- The thumb piece on a server module's release. It is pushed sideways, to the right, by about 6 mm and with up to 20 N. It swings as it goes, by 9.5° about an upright axis at x = 35, y = 35.
- Datum, mm: x back from the front panel's face (negative is in front), y left of centre, z up from the underside.
- It sits on a steel tongue 0.6 thick, in the plane x = −4.2, spanning y = 26.5–34 and ending at z = 32.6. The tongue has a 1.5 hole at y = 30.25, z = 34.2, and bends back toward the panel above z = 36.1.
- On its way it passes a lamp that stands 0.9 out of the panel, at y = 18.2, z = 32. The lamp's holder is 5.6 across and stands 0.8 out.
- A handle arm swings past on the left: outside y = 34.4, keep behind x = −9.5.
- Below, the inlet's flange reaches up to z = 27.3.
- Dark red, the server's colour for parts that may be worked while it runs. Flame class V0.
- Needed: 100,000 a year.

A thumb needs a broader face than the edge of a 0.6 strip. I mould the grip straight onto the tongue in dark red PC-ABS V0. It shrinks onto the steel, and plastic fills the 1.5 hole and keys it, so there is nothing to clip or glue.

The body is 11.2 x 11.2 in plan and 4.4 high, and ends at z = 36, just below the tongue's bend. At rest its back at x = −2.8 clears the lamp by 1.9, but the swing uses up nearly all of that. Rounded by 1 like the left one, the right corner of the back would come at full travel to x = 35 − 38.8 cos 9.5° + 9.4 sin 9.5° + 1 = −0.7, which is 0.1 into the lamp's holder. So I round that corner by 3: it comes only to x = 35 − 40.8 cos 9.5° + 7.4 sin 9.5° + 3 = −1.0, 0.2 clear of the holder, and still leaves 0.8 of plastic at the tongue's corner.

The left side is cut back from a shoulder at x = −8.5 into a hollow. The hollow seats the thumb and keeps the front of the grip out of the handle arm's way; a square block would be struck.

The push bears on the tongue's edge, 0.6 x 3.4: 20 / 2.04 = 10 MPa, which the plastic carries easily. The sides draft by 4° up and down from a parting line at mid-height, and the outer edges are rounded by 0.5.

The model, in OpenSCAD:

```openscad
// Latch grip. About the tongue's end, onto which it shrinks.

$fn = 96;

leaf = 0.6;
tongue_y = [26.5, 34];
tongue_z = 38.8;
tongue_x = -4.2;
tongue_foot = 32.6;
grip_x = [-14, -2.8];
grip_y = [24.6, 35.8];
grip_z = [31.6, 36];
grip_draft = 4;
key_hole = 1.5;
grip_tip = 28.8;
grip_hollow = [-11, 30.6];
grip_shoulder = -8.5;
grip_edge = 0.5;
grip_at = [tongue_x, (tongue_y[0] + tongue_y[1]) / 2, (grip_z[0] + grip_z[1]) / 2];

// Tongue: down into the grip
module make_tongue() {
    difference() {
        translate([tongue_x - leaf / 2, tongue_y[0], tongue_foot])
            cube([leaf, tongue_y[1] - tongue_y[0], tongue_z - tongue_foot]);
        // keys the grip
        translate([tongue_x, grip_at.y, tongue_foot + key_hole + 0.1])
            rotate([0, 90, 0])
                cylinder(d = key_hole, h = 2 * leaf, center = true);
    }
}

// Corners of the outline, counterclockwise, each with its radius (negative: inner corner)
outline = [
    [[grip_shoulder, grip_y[1]], 2],  // shoulder
    [grip_hollow, -3],                // hollow
    [[grip_x[0], grip_tip], 1.5],
    [[grip_x[0], grip_y[0]], 1.5],
    [[grip_x[1], grip_y[0]], 3],      // passes the lamp's holder at full travel
    [[grip_x[1], grip_y[1]], 1],
];

// Arc at corner i, with the whole outline drawn in by inset
function corner_arc(i, inset) =
    let (
        n = len(outline),
        p = outline[i][0],
        r = outline[i][1],
        before = p - outline[(i + n - 1) % n][0],
        after = outline[(i + 1) % n][0] - p,
        n1 = [before.y, -before.x] / norm(before),
        n2 = [after.y, -after.x] / norm(after),
        centre = p - r * (n1 + n2) / (1 + n1 * n2),
        start = atan2(n1.y, n1.x),
        turn = atan2(cross(n1, n2), n1 * n2),
        steps = ceil(abs(turn) * $fn / 360)
    )
    [for (k = [0 : steps])
        let (a = start + turn * k / steps)
        centre + (r - inset) * [cos(a), sin(a)]];

function ring(inset) =
    [for (i = [0 : len(outline) - 1]) each corner_arc(i, inset)];

// The grip's outside, drawn up and down from its parting line.
module grip_body() {
    half = (grip_z[1] - grip_z[0]) / 2;
    edge_z = half - grip_edge;
    edge_inset = edge_z * tan(grip_draft) + grip_edge / cos(grip_draft);
    edge_steps = 12;

    // [inset, height] along the rounded edge, from the drafted side to the flat
    edge = [for (k = [0 : edge_steps])
        let (a = grip_draft + (90 - grip_draft) * k / edge_steps)
        [edge_inset - grip_edge * cos(a), edge_z + grip_edge * sin(a)]];
    levels = concat(
        [for (k = [edge_steps : -1 : 0]) [edge[k][0], -edge[k][1]]],
        [[0, 0]],
        edge
    );

    n = len(ring(0));
    top = len(levels) - 1;
    points = [for (level = levels) for (p = ring(level[0])) [p.x, p.y, level[1]]];
    sides = [for (i = [0 : top - 1]) for (j = [0 : n - 1])
        let (
            next = (j + 1) % n,
            a = i * n + j,
            b = (i + 1) * n + j,
            c = (i + 1) * n + next,
            d = i * n + next
        )
        each [[a, b, c], [a, c, d]]];

    translate([0, 0, grip_at.z])
        polyhedron(
            points = points,
            faces = concat(
                [[for (j = [0 : n - 1]) j]],
                sides,
                [[for (j = [n - 1 : -1 : 0]) top * n + j]]
            ),
            convexity = 4
        );
}

translate(-grip_at)
    difference() {
        grip_body();
        make_tongue();
    }
```
